A cloth panel hangs below the middle of a camp chair's armrest, and its outer face is free. It is 282 mm wide, and 205 mm of its height is free above the bottom edge. We want a pocket on it for a paperback 130 mm wide, or a phone.

Measure from the panel's lower front corner, which is rounded to 12 mm. A bottle holder starts 175 mm to the rear. Binding tape will go round the panel's front and bottom edges and cover 10 mm of each face; it can hold the pocket's edges as well. The sitter reaches in from above without looking. Rain, sun and sandy hands. 50,000 a year.

A single piece of coated polyester does this, sewn flat to the panel and open at the top. It is 172 mm wide, just short of the bottle holder. With about 10 mm lost to tape at the front and to the seam at the rear, some 150 mm is left, which takes a 130 mm book up to about 20 mm thick.

It stands about 188 mm high, so most of a paperback is held and the panel's top stays free for fingers to find the opening.

The top edge gets the wear, so it is folded over in a 10 mm hem. I turn the hem outward: the inside stays smooth and nothing catches on its edge. The lower front corner has the panel's 12 mm radius, so one run of tape binds both. The piece is die-cut, hemmed, then sewn.

The model, in OpenSCAD:

```openscad
/*
Flat pocket. X runs up from the bottom edge, Z to the front from the rear edge, and -Y faces outward.
The panel's lower front corner is at X = 0, Z = POCKET_W.
*/

$fn = 96;

CLOTH = 1;
LAP = 10;
ORGANIZER_R = 12;
POCKET_W = 172;
POCKET_H = 186;
FOLD_R = 1.5 * CLOTH;  // to the middle of the cloth

half = CLOTH / 2;
outer_r = FOLD_R + half;
inner_r = FOLD_R - half;

eps = 0.01;

// Half circle about the fold's axis, from angle a to angle b
function fold_arc(r, a, b, steps = $fn / 2) = [
    for (i = [0 : steps])
        let (t = a + (b - a) * i / steps)
        [POCKET_H + r * cos(t), -FOLD_R + r * sin(t)]
];

module profile() {
    polygon(concat(
        [[0, half]],
        fold_arc(outer_r, 90, -90),
        [
            [POCKET_H - LAP, -FOLD_R - outer_r],
            [POCKET_H - LAP, -FOLD_R - outer_r + CLOTH]
        ],
        fold_arc(inner_r, -90, 90),
        [[0, -half]]
    ));
}

// Waste outside the rounded lower front corner
module corner_cutter() {
    translate([ORGANIZER_R, 0, POCKET_W - ORGANIZER_R])
        rotate([90, 0, 0])
            linear_extrude(height = CLOTH + 2 * eps, center = true)
                difference() {
                    translate([-ORGANIZER_R - eps, 0])
                        square(ORGANIZER_R + eps);
                    circle(r = ORGANIZER_R);
                }
}

module pocket() {
    difference() {
        linear_extrude(height = POCKET_W)
            profile();
        corner_cutter();
    }
}

pocket();
```
